This cap closes the open outer side of a mower's drive wheel, hides the wheel's screw and keeps grass out. Heights run outward from the wheel's inner face.

**Requirements**
- The rim's mouth has a radius of 83.6 mm at height 39.
- Twelve radial ribs in the wheel end at height 26.
- Four catches, 90° apart, stand in to radius 82.5 mm. Their undersides are at 27.5, and lead-ins open outward above them.
- Beside each catch are two ribs, 12.4 mm apart; under it the wheel's back has a window.
- The wheel's screw head reaches height 31, within a radius of 7.5 mm.
- The mower's width leaves room up to height 42.
- It is pushed on by hand, must not turn or fall off when grass drags at it, and comes off only for wheel service.
- Sun, rain and stones; 100,000 a year.

Sunlight and a visible face point to ASA, moulded in one piece with its fastening.

Four spring arms hang from the rim of the face. Each is 1.8 mm thick and up to 12 mm wide, so it fits between the wheel's paired ribs and keeps the cap from turning. A barb at radius 83 overlaps the 82.5 mm catch by 0.5 mm, and its flat back locks at height 27.5, until a thin tool frees it through the window. Over about 9 mm of free length the strain is 1.5 x 1.8 x 0.5 / 81 = 1.7 %, which ASA bears for a few fittings. Four slides in the mould form the barbs.

The face is 2 mm thick, with an edge radius of 83.3 mm that leaves 0.3 mm to the rim. Five pockets and sloping facets form the spokes and stiffen it. The pocket floors reach down to height 26, level with the wheel's ribs; some rest on them, so the cap can't be pushed in. The middle rises to 42 mm, well clear of the screw head.

The part in CadQuery (millimetres):

```python
"""Wheel cap."""

import math
import cadquery as cq

WHEEL_WIDTH = 39
RIM_R = 86
SPOKES = 5
CAP_SEAT_Z, CAP_CATCH_Z, CAP_ARM_WIDTH = 26, 27.5, 12  # heights are out from the wheel's inner face


def outline(corners, z=0, inset=0):
    """The wire of an outline at height z, drawn in by inset, with its corners rounded."""
    points, runs = [cq.Vector(x, y, z) for x, y, _ in corners], []
    for k, (_, _, radius) in enumerate(corners):
        a = (points[k] - points[k - 1]).normalized()
        b = (points[(k + 1) % len(points)] - points[k]).normalized()
        half_turn = math.atan2(a.cross(b).z, a.dot(b)) / 2
        inward = cq.Vector(0, 0, 1).cross(a + b).normalized()
        corner = points[k] + inward * (inset / math.cos(half_turn))
        radius -= inset
        reach, rise = radius * math.tan(half_turn), radius / math.cos(half_turn) - radius
        runs.append((corner - a * reach, corner + inward * rise, corner + b * reach))
    edges = []
    for run, following in zip(runs, runs[1:] + runs[:1]):
        edges.append(cq.Edge.makeThreePointArc(*run))
        edges.append(cq.Edge.makeLine(run[2], following[0]))
    return cq.Wire.assembleEdges(edges)


def block(corners, z0, z1, inset, draft):
    """A drafted block: it has its size at z0 and narrows toward z1."""
    drawn_in = inset + (z1 - z0) * math.tan(math.radians(draft))
    return cq.Workplane(obj=cq.Solid.makeLoft([outline(corners, z0, inset), outline(corners, z1, drawn_in)], True))


def turned(profile):
    """The body that a profile of (radius, z) sweeps about z."""
    return cq.Workplane("XZ").polyline(profile).close().revolve(360, (0, 0, 0), (0, 1, 0))


def round_about(body, count):
    return [body.rotate((0, 0, 0), (0, 0, 1), 360 * k / count) for k in range(count)]


def cap_body(depth, foot):
    """The wheel cap's face, with a pocket and a sloping facet to each spoke."""
    edge, top = RIM_R - 2.7 - depth, WHEEL_WIDTH - depth
    pocket = block([(28.5, -2.6, 1), (69, -9, 1), (69.6, 4.4, 1), (28.5, 1.4, 1)], 28 - depth, 44, -depth, -22)
    facet = (
        block([(24, 4, 1), (21, -16, 1), (55, -45, 1), (67, -27, 20), (73, 4, 1)], 0, 10, -depth, -25)
        .rotate((0, 0, 0), (1, 0, 0), 7.5)
        .rotate((0, 0, 0), (0, 0, 1), 38)
        .translate((0, 0, top + 0.9))
    )
    face = turned([(0, foot), (edge, foot), (edge, top - 0.6), (edge - 0.8, top), (77, top + 0.2), (20, top + 1.6),
        (18.5, top + 3), (0, top + 3)])
    for tool in round_about(pocket, SPOKES) + round_about(facet, SPOKES):
        face = face.cut(tool)
    return face


arm, outer = RIM_R - 3.6, RIM_R - 3
cap = (
    cap_body(0, CAP_SEAT_Z)
    .cut(cap_body(2, CAP_SEAT_Z - 1))
    .cut(turned([(78.5, 0), (90, 0), (90, WHEEL_WIDTH - 3), (78.5, WHEEL_WIDTH - 3)]))
)

rib = (
    cq.Workplane("XY", origin=(49, -0.8, 27.5))
    .rect(46, 2)
    .workplane(offset=4.5)
    .rect(46, 1.2)
    .loft(ruled=True)
)
for spoke in round_about(rib, SPOKES):
    cap = cap.union(spoke)

cap = cap.cut(turned([(12, WHEEL_WIDTH + 2.4), (13.2, WHEEL_WIDTH + 2.4), (13.2, 45), (12, 45)]))

# four spring arms that catch in the rim
hook = turned([(arm - 1.6, CAP_SEAT_Z - 2), (arm - 0.3, CAP_SEAT_Z - 2), (outer, CAP_CATCH_Z - 1), (outer, CAP_CATCH_Z),
    (arm, CAP_CATCH_Z), (arm, WHEEL_WIDTH - 1), (arm - 1.8, WHEEL_WIDTH - 1)])
width = (
    cq.Workplane("XY", origin=(82, 0, CAP_SEAT_Z - 3))
    .rect(15, CAP_ARM_WIDTH - 0.6)
    .workplane(offset=WHEEL_WIDTH - CAP_SEAT_Z + 3)
    .rect(15, CAP_ARM_WIDTH)
    .loft(ruled=True)
)
for sector in round_about(width, 4):
    cap = cap.union(hook.intersect(sector))

result = cap
```
